The roof of a laser cutting cabin is made of loose steel panels with 3 mm seams, and no light may escape through them. Under each of six seams, close the gap from below between two roof tubes that stand 885 mm apart and have their upper edges rounded to 10 mm. The panels' undersides are level with the tubes' tops. Beside the seam each panel has a flange reaching 23 mm below that level, and at one end the panel corners are notched, leaving a hole 31 mm wide across the seam. Five seams run free; the sixth lies close to a side rail. Panels must still lift off. 1800 a year.

Light has to be stopped without fixing anything to the panels, so a channel lies under the seam and the panels simply rest over its rims. It is bent from 2 mm DC01 into a U, 60 mm wide, 30 mm high and 885 mm long, or 899 mm over its ears, and welded to the roof tubes at its ends.

The ends follow the tubes' rounded edges. Cut square, each wall would leave a wedge up to 10 mm wide and 10 mm high open at both ends, and light would get through it to the seam. So each wall has an ear at both ends, level with the rim, that runs 7 mm on over the tube with its lower edge cut to the 10 mm radius and is welded shut along it. There the ear is still 0.5 mm high; at the full 10 mm it would end in a feather edge and, beside the rail, touch the threads of two roof screws. The weld fills the last 3 mm and is ground level with the tube, so that the panels seat. The roof tubes' designer is asked to have those two screws' holes tapped after welding.

The height comes from the flanges: they hang 23 mm down and the channel's floor begins 28 mm down, so 5 mm stay free and the panel seats on the roof rather than in the channel. The inside width of 56 mm covers the 31 mm notch with over 12 mm to spare at each side where the channel is centred. Beside the rail it is set off to one side and still spans the notch's inner half.

Two equal bends make a symmetrical piece, so it can't be fitted the wrong way round.

The part in FreeCAD (millimetres):

```python
"""Front gutter. Its length lies along z and y points up; y = 0 is the underside of its floor, 30 below the tubes' tops."""

import FreeCAD as App
import Part
from FreeCAD import Vector

SKIN = 2
GUTTER = (60, 30)
ROOF_SEAMS = (280, 1215, 2150)
PURLIN = (50, 100, 5)
EAR = 7  # each wall runs so far on over the tubes' rounded edges; the weld fills the last 3
GUTTER_Y = (ROOF_SEAMS[0] + PURLIN[0] / 2, ROOF_SEAMS[1] - PURLIN[0] / 2)


def rounded(box, radius, middles):
    """The box with the edges that have these midpoints rounded."""
    edges = [e for e in box.Edges if any(e.CenterOfMass.distanceToPoint(m) < 0.01 for m in middles)]
    return box.makeFillet(radius, edges)


half, depth, end = GUTTER[0] / 2, GUTTER[1], (GUTTER_Y[1] - GUTTER_Y[0]) / 2
length = 2 * (end + EAR)

# a folded sheet with an inside bend radius of one thickness
outer = Part.makeBox(2 * half, depth, length, Vector(-half, 0, -length / 2))
outer = rounded(outer, 2 * SKIN, [Vector(-half, 0, 0), Vector(half, 0, 0)])
inner = Part.makeBox(2 * (half - SKIN), depth, length + 2, Vector(-half + SKIN, SKIN, -length / 2 - 1))
inner = rounded(inner, SKIN, [Vector(-half + SKIN, SKIN, 0), Vector(half - SKIN, SKIN, 0)])
gutter = outer.cut(inner)

for near, far in ((end, end + PURLIN[0]), (-end, -end - PURLIN[0])):  # cut to the tubes' outline, which leaves the ears
    tube = Part.makeBox(2 * half + 2, depth + 1, PURLIN[0], Vector(-half - 1, -1, min(near, far)))
    gutter = gutter.cut(rounded(tube, 2 * PURLIN[2], [Vector(0, depth, near)]))

result = gutter.removeSplitter()
Part.show(result)
```
